Dirt from inside a hot cell must be kept off a large ball bearing that carries a manipulator's rotating tube. The ring for this sits in the end of a fixed sleeve, bored 120 mm. With the sleeve's inner end as zero, the bearing's face is 12 mm back. The tube, 98 mm across, turns in the middle and must never touch.

Three M3 countersunk screws, 10 long, come in radially through the sleeve's 5 mm wall, 5.5 mm back from its end, at the top and 120° to each side. There is no load beyond the ring's own weight. Sixty are needed a year.

Nothing pushes on this cover, so aluminium 6061 is strong enough, and it is turned and bored from tube. The outside is 119.9, an easy slide into the sleeve.

The bore is 99, which leaves 0.5 mm all round the turning tube: narrow enough to keep out coarse dirt, without the drag of a rubbing seal. The ring is 11 mm long and ends flush with the sleeve, so it stays 1 mm clear of the bearing and does not load it.

The section is about 10.5 mm deep radially. That gives the three M3 screws their thread in the ring itself, and no nuts are needed. The edges have 0.5 mm chamfers.

The part in build123d (millimetres):

```python
"""End ring. Shields the front bearing from the cell. z runs along the tube into the cell, with the sleeve's inner end at z = 608; y is up"""

from build123d import *

LEAD = 0.3  # lead-in chamfer
WALL_BEARING = (95, 120, 13)
SLEEVE_END = 608
END_RING_L = 11
TUBE_D = 98


def section(*corners):
    """Half section of a turned piece through corners (radius, z), or (radius, z, chamfer)."""
    points = []
    for before, corner, after in zip(corners[-1:] + corners, corners, corners[1:] + corners[:1]):
        here = Vector(*corner[:2])
        points += [here + (Vector(*p[:2]) - here).normalized() * corner[2] for p in (before, after)] if len(corner) > 2 else [here]
    return Plane.XZ * Face(Wire.make_polygon(points))


def ring(bore, outside, low, high, lead=LEAD):
    return section((bore / 2, low, lead), (outside / 2, low, lead), (outside / 2, high, lead), (bore / 2, high, lead))


def bore_shape(*steps):
    """What a hole takes away: (diameter, depth) from its mouth at z = 0 downward."""
    return Solid.revolve(section((0, 0), *[(d / 2, -depth) for d, depth in steps], *([(0, -steps[-1][1])] if steps[-1][0] else [])), 360, Axis.Z)


def mouth(d, lead):
    return [(d + 2 * lead, 0), (d, lead)] if lead else [(d, 0)]


def plain_hole(d, depth, lead=0):
    return bore_shape(*mouth(d, lead), (d, depth))


def radial(radius, angle, z):
    """On a round piece, looking outward."""
    return Rot(0, 0, angle) * Pos(radius, 0, z) * Rot(0, 90, 0)


END_RING_ANGLES, END_RING_SCREWS_X = (210, 330, 90), SLEEVE_END - END_RING_L / 2

outside = WALL_BEARING[1] - 0.1
with BuildPart() as part:
    revolve(ring(TUBE_D + 1, outside, SLEEVE_END - END_RING_L, SLEEVE_END, 0.5), Axis.Z)
    with Locations(*[radial(outside / 2, angle, END_RING_SCREWS_X) for angle in END_RING_ANGLES]):
        add(plain_hole(3, 11), mode=Mode.SUBTRACT)

result = part.part
```
